This part carries a robot arm's shaft in a 3 mm steel beam and ends the arm's swing. One design should serve both arms; 200 a year.

Along the shaft's axis, zero is the beam's outer face, plus is outward.

- Beam: 56.3 mm hole, four 4.5 mm holes on a 66 mm circle, at 45 degrees to the rearward direction, screws from behind.
- Bearings, 20 x 32 x 7: at -20 to -13 and at 12 to 19, put in from outside, with 25 mm spacers between their inner and outer rings.
- Shaft flange: 58 mm across, from 24 outward. A 6 mm pin at 23 mm radius points inward from it to 19.
- Swing: 130 degrees, centred on the rearward direction; the pin must stop 5 degrees beyond each end.
- Behind: a 40 mm clutch plate from -26 inward, with a 23 mm hub up to the inner bearing.
- Around: 79 mm free diameter at the beam.

A child may pull with 100 N at the arm's tip, 329 mm off the axis: 33 N m, either tilting the shaft or turning it against the stop.

Two bearings 32 mm apart see 33 / 0.032 = 1.03 kN each, so their seats must be in line. The housing is turned from 6061-T6 bar, and one bore from the outer face takes both. It ends at a 3 mm lip with a 29 mm hole, which clears the clutch hub. A groove at 19 mm holds a retaining ring.

A 76 mm flange, 8 mm thick, lies on the beam inside the free 79 mm. It has four M4 threads, and a 56 mm pilot centres it. The tail ends at -23, 3 mm short of the clutch plate.

The stop is an arc slot milled in the front face, 6.5 mm wide, 5 mm deep and ±70 degrees long. Being symmetrical, it suits both arms. The face stands at 23, so the pin engages by 4 mm: 33 N m / 23 mm = 1.43 kN on 6 x 4 mm, or 60 MPa. The slot leaves 2.75 mm of wall outside.

The part in OpenSCAD (millimetres):

```openscad
// Shoulder housing. z points outward along the shaft's axis, x to the rear; the beam's outer face, the brief's zero, is at z = -100.

$fn = 96;
eps = 0.01;

SHOULDER_RANGE = [-20, 110];
BEAM_S = -100;  // the beam's end plate along the shoulder axis
BEAM_T = 3;
BEARING_6804 = [20, 23.8, 32, 7];
OUTER_BEARING = -88;
INNER_BEARING = -120;
HOUSING_FACE = -77;
HOUSING_BACK = -123;
HOUSING_D = 58;
HOUSING_FLANGE = [76, 8];
HOUSING_PILOT = 56;
HOUSING_TAIL = 44;
HOUSING_PCD = 66;
HOUSING_LIP = 29;
STOP_PIN_R = 23;
STOP_SLOT = [6.5, 5];
OVERTRAVEL = 5;
BEAM_BACK = BEAM_S - BEAM_T;

function reversed(list) = [for (i = [len(list) - 1 : -1 : 0]) list[i]];

function arc(centre, radius, start, end, steps) =
    [for (k = [0 : steps]) let (a = start + (end - start) * k / steps) centre + radius * [cos(a), sin(a)]];

module ring_of(radius, count, start = 0) {
    for (k = [0 : count - 1])
        rotate([0, 0, start + 360 * k / count])
            translate([radius, 0, 0])
                children();
}

// profile: [diameter, z], ...
module turned(profile) {
    rotate_extrude()
        polygon([for (p = profile) [p[0] / 2, p[1]]]);
}

BEARING_TOP = OUTER_BEARING + BEARING_6804[3];
HOUSING_BORE = BEARING_6804[2] - 0.01;
HOUSING_FRONT = [
    [HOUSING_D - 1, HOUSING_FACE],
    [HOUSING_D, HOUSING_FACE - 0.5],
    [HOUSING_D, BEAM_S + HOUSING_FLANGE[1]],
    [HOUSING_FLANGE[0], BEAM_S + HOUSING_FLANGE[1]],
    [HOUSING_FLANGE[0], BEAM_S]
];
HOUSING_REAR = [
    [HOUSING_TAIL - 1, HOUSING_BACK],
    [HOUSING_TAIL, HOUSING_BACK + 0.5],
    [HOUSING_TAIL, BEAM_BACK - 1],
    [HOUSING_PILOT - 2, BEAM_BACK - 1],
    [HOUSING_PILOT, BEAM_BACK],
    [HOUSING_PILOT, BEAM_S]
];
HOUSING_INSIDE = [
    [HOUSING_BORE + 1, HOUSING_FACE],
    [HOUSING_BORE, HOUSING_FACE - 0.8],
    [HOUSING_BORE, INNER_BEARING],
    [HOUSING_LIP, INNER_BEARING],
    [HOUSING_LIP, HOUSING_BACK]
];
CIRCLIP_GROOVE = [33.7, BEARING_TOP, 1.3];  // groove to DIN 472, 32 x 1.2
STOP_ARC = (SHOULDER_RANGE[1] - SHOULDER_RANGE[0]) / 2 + OVERTRAVEL;

module stop_slot() {
    r = STOP_SLOT[0] / 2;
    step = 180 / 48;
    first = STOP_PIN_R * [cos(-STOP_ARC), sin(-STOP_ARC)];
    last = STOP_PIN_R * [cos(STOP_ARC), sin(STOP_ARC)];
    polygon(concat(
        arc([0, 0], STOP_PIN_R + r, -STOP_ARC, STOP_ARC, 48),
        arc(last, r, STOP_ARC + step, STOP_ARC + 180 - step, 46),
        arc([0, 0], STOP_PIN_R - r, STOP_ARC, -STOP_ARC, 48),
        arc(first, r, 180 - STOP_ARC + step, 360 - STOP_ARC - step, 46)
    ));
}

module housing() {
    difference() {
        turned(concat(HOUSING_FRONT, reversed(HOUSING_REAR), reversed(HOUSING_INSIDE)));
        translate([0, 0, CIRCLIP_GROOVE[1]])
            cylinder(d = CIRCLIP_GROOVE[0], h = CIRCLIP_GROOVE[2]);
        translate([0, 0, HOUSING_FACE - STOP_SLOT[1]])
            linear_extrude(height = STOP_SLOT[1] + eps)
                stop_slot();
        translate([0, 0, BEAM_S - eps])
            ring_of(HOUSING_PCD / 2, 4, 45)
                cylinder(d = 4, h = HOUSING_FLANGE[1] + 2 * eps);
    }
}

housing();
```
